We need the cover for the top of a drive unit's gear case. Measure from the wheel axle along the case, and from the case's inner side across it. The top face is flat, 75 mm wide, and runs from 338 mm on the long side to 112 mm on the short side. Its opening runs from 324 to 60 mm on the long side, between side walls 14 mm thick. Two adjustable stop screws lie level over the inner edge, 84 mm each side of the axle and up to 21 mm in; their nuts, 21 mm over corners, start 12.6 mm above the face. The side plate that carries them is bolted flat to the case's inner side after the cover is on; it reaches 116 mm each side of the axle and rises 45 mm above the top face. All fixings must be reached with the stops left set. The vehicle builder clips cables with M4 screws on the centre line, 302, 206 and 110 mm out on the long side. A rating plate needs two 3 mm rivets, 8 mm apart. Oil splashes inside; no wheel load reaches the cover. 300 a year.

This is a flat cover that must keep oil in, so I cut it by laser from 10 mm S235, 450 × 74.5 mm, and blacken it. The thickness comes from the clip threads: their holes are drilled 6.8 mm deep and stay blind, with 3.2 mm left under them. Two blind 3 mm holes take the rivets. It also passes under the stop nuts with 2.6 mm to spare.

Sixteen M4 countersunk screws hold it down, 7 mm from the edges of the case's top face and so in the middle of the 14 mm walls. They stand 70 mm apart along the sides, close enough to press a film of sealant, and their heads are flush, so cables can lie across. One inner screw would fall 10 mm from a stop's axis, under its nut. I move it 12 mm along, to 62 mm from the axle, where a key reaches it past the nut.

The inner edge stands 0.5 mm back from the face that takes the side plate. If it were flush, with no gap, an edge only 0.2 mm proud would hold the plate off the case. The inner screws keep 6.5 mm to that edge, and the cover still lies on 13.5 mm of the inner wall.

CAD program (build123d, mm):

```python
"""Case lid."""

from collections import namedtuple
from functools import cache
from build123d import *

PITCH = {3: 0.5, 4: 0.7, 5: 0.8, 6: 1, 8: 1.25, 10: 1.5, 12: 1.75}
TAP_DRILL = {3: 2.5, 4: 3.3, 5: 4.2, 6: 5, 8: 6.8, 10: 8.5, 12: 10.2}
CLEARANCE = {3: 3.4, 4: 4.5, 5: 5.5, 6: 6.6, 8: 9, 10: 11, 12: 13.5}
COUNTERBORE = {4: 8, 5: 10, 6: 11, 8: 14, 10: 18, 12: 20}
SUNK_HEAD = 2.24  # ISO 10642: head over thread
TAP_LEAD = 4  # pitches of drilled hole under a blind thread
CASE_W = 75
CASE_LONG = 338
CASE_SHORT = 112
LID_T, LID_EDGE, LID_PITCH, LID_FIRST, LID_END_GAP = 10, 7, 70, -284, 27
LID_DODGE = 12  # one screw of the inner row stands aside of the rock stop
LID_GAP = 0.5  # the inner edge stands back from the side plate
DOWN = (Align.CENTER, Align.CENTER, Align.MAX)
Holes = namedtuple("Holes", "kind size way points depth head pitch", defaults=(0, None))


def mouths(holes):
    """The mouth of each hole, with Z out of the work."""
    return [Plane(point, z_dir=holes.way).location for point in holes.points]


def core_hole(holes):
    """Diameter and depth of the drilled hole under a thread."""
    pitch = holes.pitch or PITCH[holes.size]
    return holes.size - pitch if holes.pitch else TAP_DRILL[holes.size], holes.depth + TAP_LEAD * pitch


def drill(*patterns):
    for holes in patterns:
        with Locations(*mouths(holes)):
            d = CLEARANCE[holes.size] if holes.kind in ("clear", "counterbore", "countersink") else holes.size
            Cylinder(d / 2, holes.depth, align=DOWN, mode=Mode.SUBTRACT)
            if holes.kind == "tap":
                Cylinder(core_hole(holes)[0] / 2, core_hole(holes)[1], align=DOWN, mode=Mode.SUBTRACT)
            if holes.kind == "counterbore":
                Cylinder(COUNTERBORE[holes.size] / 2, holes.head, align=DOWN, mode=Mode.SUBTRACT)
            if holes.kind == "countersink":
                head = SUNK_HEAD * holes.size
                Cone(d / 2, head / 2, (head - d) / 2, align=DOWN, mode=Mode.SUBTRACT)


Z = (0, 0, 1)
LID_POINTS = [(LID_FIRST + LID_PITCH * k + LID_DODGE * ((k, z) == (3, LID_EDGE)), z) for k in range(6) for z in (LID_EDGE, CASE_W - LID_EDGE)]
LID_POINTS += [(x, (CASE_W + side * LID_END_GAP) / 2) for x in (LID_EDGE - CASE_LONG, CASE_SHORT - LID_EDGE) for side in (-1, 1)]
LID_HOLES = Holes("countersink", 4, Z, [(x, -z, LID_T) for x, z in LID_POINTS], LID_T)
LID_CLIP_HOLES = Holes("tap", 4, Z, [(x, -CASE_W / 2, LID_T) for x in (-302, -206, -110)], 4)  # for the vehicle's cable clips
LID_TAG_HOLES = Holes("plain", 3, Z, [(x, -64, LID_T) for x in (-193, -185)], 4)  # for the rating plate's rivets


@cache
def make_case_lid():
    with BuildPart() as lid:
        with BuildSketch():
            with Locations((-CASE_LONG, -CASE_W)):
                Rectangle(CASE_LONG + CASE_SHORT, CASE_W - LID_GAP, align=Align.MIN)
        extrude(amount=LID_T)
        drill(LID_HOLES, LID_CLIP_HOLES, LID_TAG_HOLES)
    return lid.part


result = make_case_lid()
```
